Needed: the rigid middle of a 127 mm robot wheel, 25.4 mm wide, onto which a soft tyre will be moulded. The tyre must not peel or roll off.

Z runs outward along the axle from the hub's face; sizes in mm. The wheel spans Z -13.9 to 11.5. The steel hub has a flange 40 across behind its face and a pilot 14 across up to Z 4.5. On the pilot sit a 12 mm washer and an 8 mm screw head that reaches Z 8.6; a screwdriver must get to it. Three M5 screws with 9.5 heads hold the wheel on a 31 circle, each through a steel sleeve 7 across, Z 0 to 9.

The wheel carries 100 N and up to 9.8 N m, outdoors at times, 0 to 40 °C. 40,000 a year.

Polypropylene is tough in knocks and moulds well, but it creeps under a screw. The three steel sleeves take the clamp load here, so that does not matter. They also carry the torque: 9.8 / (3 × 0.0155) = 211 N each. Their holes grip over the first 3 mm, where that is 211 / (7 × 3) = 10 MPa, which polypropylene bears.

The body is a cup with a 3.5 mm disc at its outer face and a 2.7 mm rim wall, open toward the drive. Behind the disc a short sleeve fits over the hub's pilot, a ring surrounds its flange, and bosses and six ribs join the two.

Round the rim a 2.7 mm web carries a ring 118 mm across and 20 mm wide. The tyre flows into the grooves on both sides, under the ring, so it is held by shape as well as by its bond.

A 10 mm centre hole gives access to the hub's screw. Five panels in the face are sunk by 0.6 mm.

The model, in CadQuery:

```python
"""Wheel centre. Z runs outward as in the brief, but here the hub's face lies at Z 41.5, not at 0."""

import math
import cadquery as cq

DRAFT = 1
CORE_DRAFT = 0.6
PRESS = 0.08
HUB_FLANGE_D = 40
HUB_FACE = 41.5
HUB_PILOT_D = 14
WHEEL_SCREWS = 3
WHEEL_SCREW_R = 15.5
WHEEL_W = 25.4
WHEEL_OUT = 53
WHEEL_IN, WHEEL_MID = WHEEL_OUT - WHEEL_W, WHEEL_OUT - WHEEL_W / 2
CENTRE_R, WHEEL_WALL, WHEEL_RIB, CENTRE_HOLE_D, SCREW_SINK = 52, 2.7, 1.7, 10, 2.5
PANELS, PANEL_R, PANEL_ANGLE, PANEL_DEPTH = 5, (23.5, 46.3), 46, 0.6
DISC_T, SEAT_RING_Z, SLEEVE_GRIP = 3.5, 38.5, 3
WHEEL_SLEEVE = (5.3, 7, WHEEL_OUT - SCREW_SINK - HUB_FACE)  # steel sleeves take the screws' clamp and drive the wheel
CORE_R, CORE_W = 59, 20  # the ring that the tyre is moulded round


def lean(height, degrees=DRAFT):
    return abs(height) * math.tan(math.radians(degrees))


def outline(points):
    """A polygon; a third number in a point is the radius of that corner."""
    flat = [p[:2] for p in points]
    turn = sum(a[0] * b[1] - b[0] * a[1] for a, b in zip(flat, flat[1:] + flat[:1]))
    if turn < 0:
        flat = flat[::-1]
    sketch = cq.Sketch().polygon(flat + flat[:1])
    for p in points:
        if len(p) > 2:
            sketch = sketch.vertices(cq.selectors.NearestToPointSelector((p[0], p[1], 0))).fillet(p[2]).reset()
    return sketch


def turned(points, angle=360):
    """The body of revolution about Z of a half section (radius, z)."""
    return cq.Workplane("XZ").placeSketch(outline(points)).revolve(angle, (0, 0, 0), (0, 1, 0))


def core_ring():
    """Half section of the rim's outside: a web carries a ring, and the tyre flows into the two grooves."""
    w, inner, rim = WHEEL_WALL, CORE_R - WHEEL_WALL, CENTRE_R + lean(WHEEL_W / 2)
    side = lambda way: [(CENTRE_R, WHEEL_MID + way * WHEEL_W / 2), (rim, WHEEL_MID + way * w / 2, 1), (inner, WHEEL_MID + way * w / 2, 1),
                        (inner + lean(CORE_W / 2), WHEEL_MID + way * CORE_W / 2), (CORE_R - lean(CORE_W / 2), WHEEL_MID + way * CORE_W / 2)]
    return [*side(1), (CORE_R, WHEEL_MID), *side(-1)[::-1]]


def cup_wall():
    """Half section of the rim's inside."""
    rim = CENTRE_R - WHEEL_WALL
    return [(rim + 0.2, WHEEL_IN), (rim - 0.2, WHEEL_OUT - DISC_T, 1.5)]


def inward(z):
    """A workplane at height z that looks towards the hub."""
    return cq.Workplane(cq.Plane((0, 0, z), (1, 0, 0), (0, 0, -1)))


def make_wheel_centre():
    back, seat, sleeve = WHEEL_OUT - DISC_T, HUB_FLANGE_D / 2 + 0.1, HUB_PILOT_D / 2 + 0.1
    wheel = turned([(CENTRE_HOLE_D / 2, WHEEL_OUT), *core_ring(), *cup_wall(), (CENTRE_HOLE_D / 2, back)])

    # the hub's seat: a ring round its flange, a sleeve on its pilot, three bosses and ribs
    for r, top in ((seat, SEAT_RING_Z), (sleeve, HUB_FACE)):
        draft = lean(back - top, CORE_DRAFT)
        wheel = wheel.union(turned([(r + 0.45, top), (r + WHEEL_RIB - draft, top), (r + WHEEL_RIB, back, 0.7), (r + 3, back), (r + 3, back + 1),
                                    (r - 1.5, back + 1), (r - 1.5, back), (r + 0.05 - draft, back, 0.7), (r + 0.05, top + 0.4)]))
    bosses = inward(back).polarArray(WHEEL_SCREW_R, 0, 360, WHEEL_SCREWS).circle(5.3).extrude(back - HUB_FACE, taper=CORE_DRAFT)
    ribs = (
        inward(back)
        .polarArray((sleeve + seat) / 2 + 0.7, 0, 360, 2 * WHEEL_SCREWS)
        .rect(seat - sleeve - 0.8, WHEEL_RIB)
        .extrude(back - HUB_FACE, taper=CORE_DRAFT)
    )
    pads = inward(back + 1).polarArray(WHEEL_SCREW_R, 0, 360, WHEEL_SCREWS).circle(7.2).extrude(2.6, taper=3 * DRAFT)
    wheel = wheel.union(bosses).union(ribs).union(pads)

    # the face: five sunk panels and the screws' seats
    panel = turned([(PANEL_R[0], WHEEL_OUT), (PANEL_R[0] + PANEL_DEPTH, WHEEL_OUT - PANEL_DEPTH),
                    (PANEL_R[1] - PANEL_DEPTH, WHEEL_OUT - PANEL_DEPTH), (PANEL_R[1], WHEEL_OUT)], PANEL_ANGLE)
    for k in range(PANELS):
        wheel = wheel.cut(panel.rotate((0, 0, 0), (0, 0, 1), k * 360 / PANELS - PANEL_ANGLE / 2))
    floor, grip, hole = WHEEL_OUT - SCREW_SINK, HUB_FACE + SLEEVE_GRIP, (WHEEL_SLEEVE[1] - PRESS) / 2
    screw = turned([(0, WHEEL_OUT), (5, WHEEL_OUT), (4.9, floor), (hole + lean(floor - grip), floor), (hole, grip), (hole, HUB_FACE), (0, HUB_FACE)])
    screw = screw.translate((WHEEL_SCREW_R, 0, 0))
    for k in range(WHEEL_SCREWS):
        wheel = wheel.cut(screw.rotate((0, 0, 0), (0, 0, 1), k * 360 / WHEEL_SCREWS))
    return wheel


result = make_wheel_centre()
```
